- Closes the round pocket in a robot arm's elbow, through which a fitter reaches screws and cables.
- Pocket: 298 mm across, in a flat milled rim 346 mm across.
- Threads in the rim: six M6, evenly spaced on a 322 mm circle.
- A soft sealant goes between cover and rim. It must come off again for service.
- Outside: foundry dust, and now and then a shove of 500 N at the middle. The cables behind stand well back.
- Mass counts, as it rides on the moving arm.
- 400 a year.

Nothing here needs a shape, so the cover is a flat disc. Aluminium 6061-T6, 4 mm thick, is cut by laser and painted. It weighs about 1 kg; steel of that thickness would weigh nearly three times as much on a moving arm.

At 344 mm across it stays 1 mm inside the rim all round, so no edge stands out to catch. It overlaps the pocket by 23 mm, a wide enough land for sealant on both sides of the screws.

A 500 N shove at the middle bends it by 0.5 mm if the rim holds it rigidly, and about 1.3 mm if it only rests there. The true value lies between, and the cables are out of reach. Six screws stand 161 mm apart, which the soft sealant bridges.

CAD program (build123d, mm):

```python
"""Elbow cover, drawn where it sits on the arm: the rim's face is at y = 466, its centre at x = 0 and z = 1075, and +y points outward."""

import math
from typing import NamedTuple
from build123d import *

PITCH = {3: 0.5, 4: 0.7, 5: 0.8, 6: 1, 8: 1.25, 10: 1.5, 12: 1.75, 16: 2, 20: 2.5, 24: 3}  # ISO 261 coarse
CLEARANCE = {3: 3.4, 4: 4.5, 5: 5.5, 6: 6.6, 8: 9, 10: 11, 12: 13.5, 16: 17.5, 20: 22, 24: 25}  # ISO 273
COUNTERBORE = {4: 8, 5: 10, 6: 11, 8: 15, 10: 18, 12: 20, 16: 26, 20: 33, 24: 50}
WAYS = {"+X": (1, 0, 0), "-X": (-1, 0, 0), "+Y": (0, 1, 0), "-Y": (0, -1, 0), "+Z": (0, 0, 1), "-Z": (0, 0, -1)}
CENTRE = ((0, 0),)
HANGING = (Align.CENTER, Align.CENTER, Align.MAX)
SMALLEST_CORE = 70  # smaller bores are cast solid


class Side(NamedTuple):
    """A face that looks along an axis. Spots on it are (y, z), (x, z) or (x, y), counted from its centre."""
    way: str
    at: float
    centre: tuple = (0, 0)
    lean: float = 0  # about y

    @property
    def normal(self):
        return Vector(WAYS[self.way]).rotate(Axis.Y, self.lean)

    def point(self, spot=(0, 0)):
        xyz = [self.centre[0] + spot[0], self.centre[1] + spot[1]]
        xyz.insert("XYZ".index(self.way[1]), self.at)
        return Vector(xyz).rotate(Axis.Y, self.lean)

    def plane(self, spot=(0, 0)):
        across = Vector(0, 1, 0) if self.way[1] == "X" else Vector(1, 0, 0).rotate(Axis.Y, self.lean)
        return Plane(self.point(spot), across, self.normal)

    def place(self, spot=(0, 0)):
        return self.plane(spot).location

    def out(self, by):
        return self._replace(at=self.at + by * (1 if self.way[0] == "+" else -1))

    def back(self, by=0):
        """The face on the other side of a wall of that thickness."""
        return self.out(-by)._replace(way=("-" if self.way[0] == "+" else "+") + self.way[1])

    def about(self, *centre):
        return self._replace(centre=centre)


class Holes(NamedTuple):
    """Drilled holes. tap: depth of thread; head: diameter and height of a counterbore above the side."""
    side: Side
    spots: tuple
    d: float
    depth: float
    tap: float = 0
    head: tuple = ()
    ream: bool = False
    through: bool = False
    fine_pitch: float = 0

    @property
    def pitch(self):
        return self.fine_pitch or PITCH[self.d]


class Bore(NamedTuple):
    """A milled seat. open: what is already free in its floor; lead: its lead-in chamfer; ground: a fit too large for the boring head."""
    side: Side
    d: float
    depth: float
    open: float = 0
    lead: float = 1
    through: bool = False
    ground: bool = False


class Bolts(NamedTuple):
    """A screwed joint: the heads bear on the side, sunk so far, and the thread starts grip below it."""
    side: Side
    spots: tuple
    size: int
    length: float
    grip: float
    sunk: float = 0
    wall: float = 0  # of the tapped piece, where the thread goes right through

    @property
    def clear(self):
        head = (COUNTERBORE[self.size], self.sunk) if self.sunk else ()
        return Holes(self.side, self.spots, CLEARANCE[self.size], self.grip, head=head, through=True)

    @property
    def tapped(self):
        face, pitch = self.side.out(-self.grip), PITCH[self.size]
        if self.wall:
            return Holes(face, self.spots, self.size, self.wall, tap=self.wall, through=True)
        tap = math.ceil(self.length - self.grip + 1.6 * pitch)
        return Holes(face, self.spots, self.size, tap + math.ceil(2 * pitch), tap=tap)


def polar(radius, angle):
    return radius * math.cos(math.radians(angle)), radius * math.sin(math.radians(angle))


def ring(circle, count, start=0):
    return tuple(polar(circle / 2, start + 360 * k / count) for k in range(count))


def outline(side, corners, smooth=False):
    """A sketch on a side: a closed spline, or a polygon whose corners may carry a radius."""
    plane = side.plane()
    points = [plane.to_local_coords(side.point(c)) for c in corners]
    points = [Vector(p.X, p.Y) for p in points]
    with BuildSketch(plane) as sketch:
        with BuildLine():
            if smooth:
                add(Edge.make_spline(points, periodic=True, parameters=list(range(len(points) + 1))))
            else:
                Polyline(points, close=True)
        make_face()
        for point, corner in zip(points, corners):
            if len(corner) > 2:
                fillet(sketch.vertices().sort_by_distance(point)[0], corner[2])
    return sketch.sketch.face()


def boss(side, d, depth, spots=CENTRE, mode=Mode.ADD, foot=None):
    """Round bosses from a side inward; foot: their diameter at that depth."""
    with Locations(*[side.place(spot) for spot in spots]):
        if foot is None:
            Cylinder(d / 2, depth, align=HANGING, mode=mode)
        else:
            Cone(foot / 2, d / 2, depth, align=HANGING, mode=mode)


def sink(side, d, depth, spots=CENTRE, foot=None):
    boss(side, d, depth, spots, Mode.SUBTRACT, foot)


def spin(corners, side=Side("+Z", 0), mode=Mode.ADD):
    """Revolves corners (radius, height above the side) about the side's normal."""
    plane = side.plane()
    revolve(side.place() * outline(Side("-Y", 0), corners), Axis(plane.origin, plane.z_dir), mode=mode)


def machine(features, stock=0):
    """Cuts seats and holes; with stock, only cores the large seats, as they are cast."""
    for f in features:
        if isinstance(f, Bore) and stock:
            if f.d >= SMALLEST_CORE and f.depth + stock > 0:
                sink(f.side.out(stock), f.d - 2 * stock, f.depth + 2 * stock * f.through)
        elif isinstance(f, Bore):
            mouth = [(f.d / 2, -f.lead), (f.d / 2 + f.lead, 0)] if f.lead else [(f.d / 2, 0)]
            spin([(0, 0), (0, -f.depth), (f.d / 2, -f.depth), *mouth], f.side, Mode.SUBTRACT)
        elif not stock:
            depth = f.depth + f.through
            corners = [(0, -depth), (f.d / 2, -depth), (f.d / 2, 0)]
            if f.tap and not f.through:
                core = (f.d - f.pitch) / 2
                corners[1:2] = [(core, -depth), (core, -f.tap), (f.d / 2, -f.tap)]
            corners += [(f.head[0] / 2, 0), (f.head[0] / 2, f.head[1]), (0, f.head[1])] if f.head else [(0, 0)]
            hole = Solid.revolve(outline(Side("-Y", 0), corners), 360, Axis.Z)
            add([f.side.place(spot) * hole for spot in f.spots], mode=Mode.SUBTRACT)


ARM_LENGTH = 1075
ELBOW_RIM = Side("+Y", 466, (0, ARM_LENGTH))
ELBOW_COVER_D, ELBOW_COVER_T = 344, 4
ELBOW_COVER_BOLTS = Bolts(ELBOW_RIM.out(ELBOW_COVER_T), ring(322, 6), 6, 14, ELBOW_COVER_T)
side = ELBOW_COVER_BOLTS.side
d = ELBOW_COVER_D
thickness = ELBOW_COVER_T
cuts = (ELBOW_COVER_BOLTS.clear,)

with BuildPart() as plate:
    boss(side, d, thickness)
    machine(cuts)

result = plate.part
```
